The front half of a lift column's hood travels 120 mm with the carriage, carries the speed panel, keeps out acetone, ethanol and water, and must not feed a fire; output is 3,000 a year. In mm from the middle of its face (y back) and from the bench, it is held by M4 threads in the carriage at y = 14, x = ±24, heights 232 and 326, meets a rear half 144 wide and 492 high, whose edge lies at y = 22.3, and clears a fixed sleeve, 95 wide at y = 7.5 and 123 at y = 21.5, and a step at height 84. A clamp of 28 radius comes through at height 272, with a lug 40 wide and 42 long leaning 31° right and three screw lobes of 7 radius that reach 33.5, one opposite the lug and the others 75° to each side of that one, and round height 450 sit a board 12.9 behind the face with screws at (±44, ±22), a 37 x 20 display at (-13.5, -2), a knob's 7 mm bush at (26, -5), a key at (-35, 17) and a 91 x 51 x 0.2 foil.

The hood splits at y = 22, so this half is a shallow tray. It is moulded face down. Its sides spread from 100 to 144 mm over that depth, which releases them freely, and every post, well and opening points along the pull, so the mould needs no slides.

Flame-retardant PBT-GF30 withstands acetone, which would dissolve ABS. Walls are 2.5 mm.

Four wells reach back to the carriage's face. Each screw clamps a 2.5 mm floor directly against metal, so tightening it can't draw the face inward. Below the wells the front wall stays 5 mm clear of the fixed sleeve, and the sloping sides 4.6 mm. The lower edge at 86 mm stops 2 mm above the step.

The board screws into four 6.4 mm posts moulded with the face, which fixes display, knob and key to their openings. A recess 0.2 mm deep and 0.6 mm larger than the foil locates it and protects its edge. The clamp's opening follows its outline 1.5 mm off, with a radius of 29.5 mm between the screw lobes. A plain round opening that clears the lobes would stand 7 mm off the body between them. Some splash can still get in through the 1.5 mm, but it enters over 90 mm below the board and runs down to the open lower edge.

The seam with the rear half is 0.3 mm wide, and the roof's inside slopes from it down to the board, so without a lap a spill on top would run there. The roof's edge therefore has a lip 1.5 mm thick and 136 mm wide, which steps up and reaches 4 mm over the rear half's roof, 0.3 mm above it at the seam. The step widens toward the open side, so the mould still needs no slides. What enters beyond the lip's ends runs down the sides, clear of the board.

The lip sheds a spill that runs, but a puddle can creep under it: water stands about 3 mm deep on plastic, and the rear half's roof is nearly level. The rear half's designer is therefore asked to lower that roof by 4 mm from y = 26 back, which leaves its edge as a sill under the lip. Until that is done, this half doesn't keep out a puddle left standing on top.

Nor does it yet keep out a spill that runs down its face: the knob's opening is 9 mm wide round a 7 mm bush, which leaves 1 mm open all round, right in front of the board. Before this half is made, that opening needs a collar under the knob, 4 mm high, 17 mm wide outside and 13 mm inside, and the foil needs a 17.6 mm hole to fit round it.

The part in CadQuery (millimetres):

```python
"""Hood front."""

from math import cos, radians, sin, tan
import cadquery as cq

WALL = 2.5
COVE, ROOT = 1.5, 0.8  # radii of the mouldings' inside corners, between walls and at the roots of posts
CARRIAGE_FRONT = 14
FACE_W = 100
COLUMN_W = 144
CREASE_Y = 22
HOOD_Z = 86
FACE_TOP = 478
HOOD_TOP = 492
SEAM = 0.3  # to the rear half
LIP_T, LIP_REACH, LIP_W = 1.5, 4, COLUMN_W - 8  # over the rear half's roof, between its rounded corners
HOOD_SCREWS = [(x, z) for x in (-24, 24) for z in (232, 326)]
BOARD_Z = -12.9
FOIL_T = 0.2
SPEED_PANEL = dict(foil=(91, 51), display=(-13.5, -2, 37, 20), knob=(26, -5), key=(-35, 17),
                   screws=[(x, y) for x in (-44, 44) for y in (-22, 22)])
SPEED_FACE = cq.Plane((0, 0, 450), (1, 0, 0), (0, -1, 0))
TILT = 31
PIVOT_Z = 272
ALONG = (cos(radians(TILT)), 0, -sin(radians(TILT)))
CLAMP = cq.Plane((0, 0, PIVOT_Z), ALONG, (0, -1, 0))
LUG_W = 40
LUG_TOP = 42
CLAMP_R, LOBE_R, CLAMP_GAP = 28, 7, 1.5
CLAMP_BOLTS = [(26.5 * cos(radians(a)), 26.5 * sin(radians(a))) for a in (195, 270, 345)]


def turned(points):
    """The solid of a profile (r, y) about y."""
    return cq.Workplane("XY").polyline(points).close().revolve(360, (0, 0, 0), (0, 1, 0))


def pillar(d, end, draft, root):
    """A round pin that grows from the front wall back to y = end, with a round root."""
    r, foot = d / 2, d / 2 + root + 0.05
    tip = r - (end - WALL) * tan(radians(draft))
    profile = [(0, WALL - 0.5), (foot, WALL - 0.5), (foot, WALL), (r, WALL), (tip, end), (0, end)]
    return turned(profile).edges("%CIRCLE").edges(cq.selectors.RadiusNthSelector(1)).fillet(root)


def hood_body(y0, y1, end, rim, radius):
    """A half of the hood down to the floor, from its closed end at y0 to its rim at y1; end and rim are (width, top)."""
    return (
        cq.Workplane("XZ", origin=(0, y0, 0))
        .moveTo(0, end[1] / 2).rect(*end)
        .workplane(offset=y0 - y1)
        .moveTo(0, rim[1] / 2).rect(*rim)
        .loft(ruled=True)
        .edges().filter(lambda e: abs(e.Center().y - y1) > 1 and e.Center().z > 1)
        .fillet(radius)
    )


def hood_front_body(inset):
    return hood_body(inset, CREASE_Y, (FACE_W - 0.8 * inset, FACE_TOP - 0.6 * inset),
                     (COLUMN_W - 2.8 * inset, HOOD_TOP - 1.2 * inset), 4 - inset)


hood = hood_front_body(0).cut(hood_front_body(WALL))

# The lower edge rises with the draft.
hood_edge = cq.Plane((0, CREASE_Y, HOOD_Z), (1, 0, 0), (0, tan(radians(0.8)), 1))
hood = hood.cut(cq.Workplane(hood_edge).rect(400, 400).extrude(-200))

# The roof's lip over the seam; it rises by 0.1 toward its end, as draft.
lip_end, lip_z = CREASE_Y + SEAM + LIP_REACH, HOOD_TOP + SEAM
lip = (
    cq.Workplane("YZ", origin=(-LIP_W / 2, 0, 0))
    .polyline([(CREASE_Y - LIP_T, HOOD_TOP - 2), (CREASE_Y, HOOD_TOP - 2), (CREASE_Y, lip_z), (lip_end, lip_z + 0.1),
               (lip_end, lip_z + LIP_T + 0.1), (CREASE_Y - LIP_T, lip_z + LIP_T)])
    .close().extrude(LIP_W)
    .faces(">Z").edges().fillet(0.5)
    .edges(cq.selectors.NearestToPointSelector((0, CREASE_Y, lip_z))).fillet(0.25)
)
hood = hood.union(lip)

# Posts of the speed panel's board
post = pillar(6.4, -BOARD_Z, 1, ROOT)
for at in SPEED_PANEL["screws"]:
    hood = hood.union(post.translate(SPEED_FACE.toWorldCoords(at)))
hood = hood.cut(
    cq.Workplane(SPEED_FACE).workplane(offset=BOARD_Z)
    .pushPoints(SPEED_PANEL["screws"]).circle(2.4 / 2).extrude(-BOARD_Z - WALL)
)

# The screws' wells from behind, and their hollows, whose floors are rounded up to the screws' heads
well = pillar(14.9, CARRIAGE_FRONT, 2, COVE)
floor = CARRIAGE_FRONT - WALL
hollow = turned([(0, -1.5), (5, -1.5), (4.55, floor), (0, floor)]).edges(">Y").fillet(0.5)
for x, z in HOOD_SCREWS:
    hood = hood.union(well.translate((x, 0, z)))
for x, z in HOOD_SCREWS:
    hood = hood.cut(hollow.translate((x, 0, z)))
hood = hood.cut(cq.Workplane("XZ").pushPoints(HOOD_SCREWS).circle(4.8 / 2).extrude(-CARRIAGE_FRONT))

# Openings of the speed panel
foil_w, foil_h = SPEED_PANEL["foil"]
x, y, w, h = SPEED_PANEL["display"]
panel = cq.Workplane(SPEED_FACE)
hood = (
    hood
    .cut(panel.rect(foil_w + 0.6, foil_h + 0.6).extrude(-FOIL_T).edges("|Y").fillet(2.3))
    .cut(panel.moveTo(x, y).rect(w + 0.8, h + 0.8).extrude(-WALL))
    .cut(panel.moveTo(*SPEED_PANEL["knob"]).circle(9 / 2).extrude(-WALL))
    .cut(panel.moveTo(*SPEED_PANEL["key"]).circle(13 / 2).extrude(-WALL))
)

# Opening for the clamp, its screw lobes and its lug, 1.5 mm off their outline
lug = (
    cq.Workplane(CLAMP)
    .moveTo(0, LUG_TOP / 2).rect(LUG_W + 3, LUG_TOP + 3)
    .extrude(-WALL)
    .edges("|Y").fillet(4)
)
lobes = cq.Workplane(CLAMP).pushPoints(CLAMP_BOLTS).circle(LOBE_R + CLAMP_GAP).extrude(-WALL)
hood = hood.cut(cq.Workplane(CLAMP).circle(CLAMP_R + CLAMP_GAP).extrude(-WALL).union(lobes).union(lug))

result = hood
```
